A felling head hangs from its crane in a hollow arch with two legs. This part is the arch's front skin. Sizes are from the centreline, and down the plate from its top edge. The plate leans 11° from plumb, with its top forward.

- Two upright side plates per leg, 15 mm thick, stand on the rear face at 251 to 266 and 364 to 379 mm. Their front edges are straight down to 625 mm.
- Sloping shoulder plates run from 379 mm out at 228 mm down to 153 mm out at the top.
- A level crown plate, up to 242 mm wide and 15 mm thick, passes forward through the top edge, flush with it.
- A rolled band, 10 mm thick and 320 mm in inner radius, stands on the rear face round the top of the opening. Its inner face is 130 mm down at the centreline, and 254 mm down where it meets the legs at 251 mm.
- A body 472 mm wide swings between the legs. It comes up to 282 mm below the top, and within 200 mm of the centreline up to 240 mm.
- Two 60 mm buffers press on the front face at 281 mm out and 424 mm down, with 15 kN each.
- Head and load weigh 20 kN.
- Outdoors, -30 to 50 °C; 300 a year.

The skin has to tie both legs to the crown, so I cut it in one piece from 10 mm S355. No weld then interrupts the skin between the crown and the legs, which carry the 20 kN. Laser cutting gives the outline without tools.

The opening is 502 mm wide, which leaves 15 mm on each side of the swinging body. Its corners are rounded, by 50 mm at the legs and 265 mm at the top, so that the section changes gently where the legs join the crown. Round the top the skin covers the band's whole front edge.

Each leg is 128 mm wide and covers both of its side plates. The buffer's whole face lands on it: 15 kN on 60 mm is 5.3 MPa, with the inner side plate close behind. The legs end 617 mm down, where the side plates are still straight.

A notch 244 mm wide lets the crown through with at least 1 mm on each side. The shoulders follow the sloping plates, with corners rounded by 30 and 25 mm.

The part in CadQuery (millimetres):

```python
"""Arch front. The part's top edge lies at y = 0 and its rear face at z = 0; the heights below are plumb, with the top edge at 1456."""

from math import cos, radians
import cadquery as cq

SKIN_T = 10
PLATE_T = 15
ARCH_TOP = (88, 1456)
ARCH_LEAN = 11
LEG_X0, LEG_X1, LEG_END_Z = 251, 379, 850
SHOULDER_Z, CROWN_X, OPENING_R, OPENING_Z = 1232, 153, 320, 1328


def both(*half):
    """Corners of a right half, followed by their mirror images."""
    return [*half, *((-c[0], *c[1:]) for c in reversed(half) if c[0])]


def on_arch(corners):
    """Corners (x, z) as they lie in the leaning plate."""
    return [(c[0], (c[1] - ARCH_TOP[1]) / cos(radians(ARCH_LEAN)), *c[2:]) for c in corners]


def outline(*half):
    """A symmetrical plate through the corners (x, y) of its right half; a third number rounds the corner."""
    body = cq.Workplane("XY").polyline([c[:2] for c in both(*half)]).close().extrude(SKIN_T)
    for x, y, r in (c for c in half if len(c) > 2):
        body = (
            body.edges("|Z")
            .filter(lambda e: abs(abs(e.Center().x) - x) < 1e-3 and abs(e.Center().y - y) < 1e-3)
            .fillet(r)
        )
    return body


CROWN_Z = ARCH_TOP[1] - PLATE_T
SPRING_Z = OPENING_Z - OPENING_R + (OPENING_R**2 - LEG_X0**2) ** 0.5  # where the inner face of the band behind the opening meets the legs
CROWN_HALF = 122


def make_arch_front():
    crown = [(CROWN_X, ARCH_TOP[1], 25), (CROWN_HALF, ARCH_TOP[1]), (CROWN_HALF, CROWN_Z)]
    plate = outline(*on_arch([(LEG_X1, LEG_END_Z, 6), (LEG_X1, SHOULDER_Z, 30), *crown]))
    opening = outline(*on_arch([(LEG_X0, LEG_END_Z - 10), (LEG_X0, SPRING_Z, 50), (110, OPENING_Z - 2, 265)]))
    return plate.cut(opening)


result = make_arch_front()
```
